A benchtop lab machine has a gantry under its top plate. This panel closes the gantry space at the left and right sides, above an open window. Depths count inward from the machine's outer side plane, heights down from the top plate's underside, in mm.
- The corner posts leave 448 between them.
- The top plate has three M4 threads in its underside, 10.5 deep from the side plane: one in the middle and one 170 to each side.
- The gantry beam's end travels past 8.5 inside the side plane. It occupies heights 30 to 106.
- Moving covers slide out sideways below the panel. Their tops are at 104.
- The panel carries no load, but it is seen, and it is wiped with 70% ethanol.
- Two per machine, 300 a year.

This is a cover without load, needed 300 times a year, so it is laser-cut from 1.5 mm steel DC01, folded once and powder coated. No tool has to be paid for.

The fold makes a flange that reaches 16 inward under the top plate, with three 4.5 holes for M4 screws from below. The visible face therefore has no screws.

The face is 98 high and ends 6 above the covers that slide out beneath it. Its lower edge stays plain. The sheet leaves 7 to the passing beam, and a stiffening lip folded inward would use up that gap.

At 447.4 long, the panel has 0.3 to each post, enough to push it in from the side.

CAD program (build123d, mm):

```python
"""Side fascia. Y counts inward from the outer side plane, Z up from the bench; the top plate's underside is at Z = 597."""

from build123d import *

UP, DOWN, FRONT, BACK, RIGHT, LEFT = Rot(0, 0, 0), Rot(180, 0, 0), Rot(90, 0, 0), Rot(-90, 0, 0), Rot(0, 90, 0), Rot(0, -90, 0)
ABOVE, BELOW = (Align.CENTER, Align.CENTER, Align.MIN), (Align.CENTER, Align.CENTER, Align.MAX)
CUT = Mode.SUBTRACT


def row(pitch, count=2, middle=0):
    return [middle + pitch * (k - (count - 1) / 2) for k in range(count)]


def grid(xs, ys, zs, face=UP, frame=UP):
    """A place at each x, y and z (one size or several), looking the way of face."""
    xs, ys, zs = (v if isinstance(v, (list, tuple)) else [v] for v in (xs, ys, zs))
    return [frame * Pos(x, y, z) * face for x in xs for y in ys for z in zs]


DEPTH = 559
HEIGHT = 648
BASE_TOP = 56
WINDOW_TOP = 499
FRAME_Z = 597
BASE_SKIN = 8
FRAME_T = 10
CAP_WALL = 3
FRAME_TOP = FRAME_Z + FRAME_T
POST = 55.5
POST_FACE = 52
SHEET = 1.5
BRACKET_T = 2
DIAGONAL = Rot(0, 0, 45)
DECK_T = 4
PLACE_PITCH = 101
LOCATOR_T = 1.5
LEAF_X = (22.5, 40)
LEAF_T = 0.5
LEAF_WASHER_T = 0.3
STRIPPER_Z = 208
BLOCK_Z = 212
BLOCK_TOP = 234
SEAL_TOP = 240
PISTON_HEAD = 5
ASPIRATE, BLOW_OUT, EJECT = 16, 2, 13  # 16 of stroke draws 28 microlitres; the stripper runs down to the nozzles' ends
PISTON_Z = SEAL_TOP + EJECT + BLOW_OUT
DRIVE_Z, DRIVE_TOP, NUT_L, PLATE = PISTON_Z + PISTON_HEAD, PISTON_Z + 31, 18, 10
MOTOR_PLATE_Z = DRIVE_TOP + NUT_L + ASPIRATE
BLOCK_Y = (-45, 48)
STRIPPER_COLUMNS = grid(row(118), row(54), 0)
GRIPPER_X = -150
SLIDE_Y, SLIDE_TOP, MAST_X, MAST_Y, MAST_TOP = (48, 56), 390, (-195.3, 84.3), (72, 90), 490.3
SLIDE_SCREW_X = row(118) + row(44)
NECK_X = -39
LEG_X, LEG_Z = (-190.3, -96), 148.7  # the mast's leg closes the gripper housing at the rear
OVERRUN = 2
LIFT_Y = 38
SHELF_Z = SLIDE_TOP + PLATE + NUT_L + OVERRUN
COVER_WALL = 2.5
COVER_SCREW_Y = 78
JAW_BASE_Z = 234
JAW_X = (-14, 40)
JAW_Z = 219.25
JAW_T = 9.5
JAW_RUNNER_Y = 25
FINGER_T = 2.5
RAILS = {20: (17.5, 60, 6, 9.5, 8.5), 15: (10, 40, 3.5, 6, 4.5), 9: (6.5, 20, 3.5, 6, 3.5)}  # width: height, pitch, hole, counterbore, its depth
RUNNERS = {20: (77.5, 44, 4.6, 30, 36, 32, 5, 6), 15: (58.8, 32, 4, 16, 25, 25, 3, 4), 9: (28.9, 20, 2, 10, 10, 15, 3, 3)}  # length, width, gap, top, pitches, thread, depth
MOTORS = {23: (56.4, 56, 47.14, 38.1), 17: (42.3, 48, 31, 22)}  # NEMA size: side, length, screw pitch, pilot
END_STOP = 10
TIE_ARM = 9
BELT_T = 1.2
CHAIN_R = 28
CHAIN_H = 15
CHAIN_END = 20
X_CENTRES = 672
Y_CENTRES = 390
BEAM_Y = (58, 78)
BEAM_Z = (491, 567)
X_RAIL_Z = 553
X_BELT_Z = 519
FOOT_T = 30
Y_MOTOR_Y = 225
MOTOR_BLOCK_H = 35
SPACER_L = 8
IDLER_L = 13
X_IDLER = Pos(-X_CENTRES / 2, BEAM_Y[0], X_BELT_Z) * FRONT
Y_IDLER = Pos(0, Y_MOTOR_Y - Y_CENTRES, FRAME_Z) * Rot(0, 0, 90) * DOWN
CLAMP_T = 12
ARM_L = 110
ARMS = grid(row(716), BEAM_Y[0], 511, FRONT)
ANCHOR_X, Y_CHAIN_Y, CHAIN_SPAN = 278, -88, 2 * CHAIN_R + CHAIN_H + 1
TOWER_X = ANCHOR_X - CHAIN_SPAN
TRAY_X = (-270, 25)
BOARD_T = 1.6
CAP_PILLARS = grid(row(310, 3), row(200), HEIGHT - CAP_WALL)
CAP, BUTTON, SUNK, PAN, THUMB = "ISO4762 M", "ISO7380 M", "ISO10642 M", "ISO7045 M", "thumb screw M"
CLEARANCE, COUNTERBORE = {2: 2.2, 3: 3.4, 4: 4.5, 5: 5.5, 6: 6.6}, {3: 6.5, 4: 8, 5: 10, 6: 11}
SCREWS = {
    "Post screw": (CAP, 6, 25, BASE_SKIN - 1, grid(43.5, row(32), BASE_TOP, DOWN, DIAGONAL)),
    "Frame screw": (CAP, 6, 25, FRAME_T, grid(43.5, row(32), FRAME_Z, UP, DIAGONAL)),
    "Strip screw": (BUTTON, 3, 6, SHEET, grid(POST_FACE - SHEET, row(18), row(200, 3, 275), RIGHT, DIAGONAL)),
    "Fascia screw": (BUTTON, 4, 10, SHEET, grid(row(170, 3), 10.5, FRAME_Z, DOWN)),
    "Cap screw": (SUNK, 3, 8, CAP_WALL, CAP_PILLARS),
    "Deck screw": (BUTTON, 5, 10, DECK_T / 2, grid((-290, 206), (-225, 116), BASE_TOP)),
    "Locator screw": (BUTTON, 4, 6, LOCATOR_T, grid(0, row(PLACE_PITCH), 0)),
    "Leaf screw": (PAN, 2, 2, LEAF_T + LEAF_WASHER_T, grid(row(10, 2, sum(LEAF_X) / 2), 52, LOCATOR_T)),  # the washer keeps its tip off the deck
    "X rail screw": (CAP, 5, 20, 9, grid(row(RAILS[20][1], 12), 0, 0)),
    "Y rail screw": (CAP, 5, 18, 9, grid(row(RAILS[20][1], 5), 0, 0)),
    "Lift rail screw": (CAP, 3, 12, 5.5, grid(row(RAILS[15][1], 5), 0, 0)),
    "Jaw rail screw": (CAP, 3, 10, 3, grid(row(RAILS[9][1], 5), 0, 0)),
    "X runner screw": (CAP, 5, 18, 12.8, grid(*map(row, RUNNERS[20][4:6]), RUNNERS[20][3])),
    "Y runner screw": (CAP, 5, 35, FOOT_T, grid(*map(row, RUNNERS[20][4:6]), RUNNERS[20][3])),
    "Lift runner screw": (CAP, 3, 8, 4.5, grid(*map(row, RUNNERS[15][4:6]), RUNNERS[15][3])),
    "Jaw runner screw": (CAP, 3, 12, JAW_T, grid(*map(row, RUNNERS[9][4:6]), RUNNERS[9][3])),
    "Beam screw": (CAP, 6, 25, 13.5, grid(0, BEAM_Y[1], (544, 558), FRONT)),
    "Motor screw": (CAP, 4, 10, 5, grid(row(MOTORS[23][2]), row(MOTORS[23][2]), 0, DOWN)),
    "Jaw motor screw": (CAP, 3, 10, 6, grid(row(MOTORS[17][2]), row(MOTORS[17][2]), 0)),
    "Motor block screw": (CAP, 5, 12, 4.5, grid(0, row(43), MOTOR_BLOCK_H)),
    "X idler screw": (CAP, 5, 50, SPACER_L + IDLER_L, [X_IDLER]),
    "Y idler screw": (CAP, 5, 40, SPACER_L + IDLER_L, [Y_IDLER]),
    "Clamp screw": (CAP, 3, 30, 24, grid(row(8), CLAMP_T / 2, 0)),
    "Belt screw": (CAP, 3, 20, CLAMP_T + BELT_T, grid(row(21), -BELT_T, (7, 24), BACK)),
    "Trough screw": (BUTTON, 5, 10, BRACKET_T, [p * Pos(0, 0, ARM_L) for p in ARMS]),
    "Chain screw": (BUTTON, 3, 5, 2.5, grid(-CHAIN_END / 2, row(8), 0)),
    "Anchor screw": (BUTTON, 4, 10, BRACKET_T, grid(ANCHOR_X + 14, row(18, 2, Y_CHAIN_Y + 18), FRAME_TOP)),
    "Tower screw": (BUTTON, 4, 10, BRACKET_T, grid(row(12, 2, TOWER_X - 20), sum(BEAM_Y) / 2, BEAM_Z[1])),
    "Tow bracket screw": (BUTTON, 4, 10, BRACKET_T, grid(NECK_X, MAST_Y[0], row(12, 2, X_RAIL_Z), FRONT)),
    "End stop screw": (BUTTON, 5, 16, END_STOP + 1, [UP]),
    "Shelf screw": (CAP, 5, 30, MAST_Y[1] - MAST_Y[0], grid((-177, -153, -60, 40), MAST_Y[0], SHELF_Z + PLATE / 2, BACK)),
    "Nut screw": (CAP, 3, 10, 4, [Rot(0, 0, a) * Pos(10, 0) for a in range(45, 360, 90)]),
    "Nut bracket screw": (CAP, 4, 20, PLATE, grid(row(34), sum(SLIDE_Y) / 2 - LIFT_Y, -PLATE)),
    "Block screw": (CAP, 4, 12, 3.6, grid(SLIDE_SCREW_X, SLIDE_Y[0], (BLOCK_Z + 6, BLOCK_TOP - 6), BACK)),
    "Motor plate screw": (CAP, 4, 12, 3.6, grid(SLIDE_SCREW_X, SLIDE_Y[0], MOTOR_PLATE_Z + PLATE / 2, BACK)),
    "Seal plate screw": (CAP, 3, 8, 2.5, grid(row(30, 4), row(80), BLOCK_TOP)),
    "Piston plate screw": (CAP, 3, 12, 7.5, grid(row(120), row(74), DRIVE_Z) + grid(row(50), row(79), DRIVE_Z)),
    "Stripper screw": (SUNK, 3, 10, BLOCK_Z - STRIPPER_Z, [p * Pos(0, 0, BLOCK_Z) * DOWN for p in STRIPPER_COLUMNS]),
    "Housing screw": (BUTTON, 3, 8, COVER_WALL, grid(row(80), BLOCK_Y[0], MOTOR_PLATE_Z + PLATE / 2, FRONT)),
    "Thumb screw": (THUMB, 3, 8, COVER_WALL, grid(9, BLOCK_Y[0], 226, FRONT)),
    "Jaw base screw": (CAP, 4, 16, 8, grid((-26, 30), SLIDE_Y[0], JAW_BASE_Z + PLATE / 2, BACK)),
    "Finger screw": (SUNK, 3, 8, FINGER_T, grid(row(9), JAW_Z, 0)),
    "Spring screw": (CAP, 3, 16, 9, grid(JAW_X[0], JAW_RUNNER_Y, 0, LEFT)),
    "Shell screw": (SUNK, 3, 8, COVER_WALL + 0.2, grid((-29, 40), COVER_SCREW_Y, LEG_Z, DOWN) + grid(MAST_X[0] - GRIPPER_X, COVER_SCREW_Y, 476, LEFT) + grid(50, COVER_SCREW_Y, MAST_TOP)),
    "Cover screw": (SUNK, 3, 8, COVER_WALL + 0.2, grid(MAST_X[1], COVER_SCREW_Y, (275, 470), RIGHT) + grid(16, COVER_SCREW_Y, MAST_TOP)),
    "Panel screw": (SUNK, 3, 8, COVER_WALL + 0.2, grid(LEG_X[0] - GRIPPER_X, COVER_SCREW_Y, (185, 300), LEFT) + grid(MAST_X[0] - GRIPPER_X, COVER_SCREW_Y, 448, LEFT)),
    "Tray screw": (BUTTON, 4, 10, BRACKET_T, grid((TRAY_X[0] + 8, TRAY_X[1] - 8), (133, 250), FRAME_TOP)),
    "Supply screw": (BUTTON, 3, 4, BRACKET_T, grid(row(117), row(77), 0, DOWN)),  # the supply takes 2 of screw at most
    "Board screw": (BUTTON, 3, 6, BOARD_T, [UP]),
    "Mount screw": (BUTTON, 3, 6, 2, grid(TIE_ARM, 0, 0)),
    "Short mount screw": (BUTTON, 3, 5, 2, grid(TIE_ARM, 0, 0)),  # its thread is blind in the base's skin
}


def holes(places, d, z0, z1):
    with Locations([p * Pos(0, 0, z0) for p in places]):
        Cylinder(d / 2, z1 - z0, align=ABOVE, mode=CUT)


def spots(screw, frames=(UP,)):
    return [frame * p for frame in frames for p in SCREWS[screw][4]]


def cleared(screw, frames=(UP,), sink=0):
    standard, d, _, grip, _ = SCREWS[screw]
    holes(spots(screw, frames), CLEARANCE[d], 0, grip)
    if sink:
        holes(spots(screw, frames), COUNTERBORE[d], grip, grip + sink)
    if standard == SUNK:
        with Locations([p * Pos(0, 0, grip) for p in spots(screw, frames)]):
            Cone(0, 1.12 * d, 1.12 * d, align=BELOW, mode=CUT)


def folded(plane, inside, thickness, width, radius=None):
    """Sheet bent along a line of corners, the metal on its right, centred on the plane."""
    with BuildPart() as part:
        with BuildSketch(plane):
            with BuildLine():
                FilletPolyline(*inside, radius=radius or thickness)
                offset(amount=thickness, side=Side.RIGHT)
            make_face()
        extrude(amount=width / 2, both=True)
    return part.part


side = DEPTH
lip = False

low, high = WINDOW_TOP + SHEET, FRAME_Z - SHEET
with BuildPart() as fascia:
    add(folded(Plane.YZ, [(16, high), (SHEET, high), *([(SHEET, low), (9, low)] if lip else [(SHEET, WINDOW_TOP)])], SHEET, side - 2 * POST - 0.6))
    cleared("Fascia screw")

result = fascia.part
```
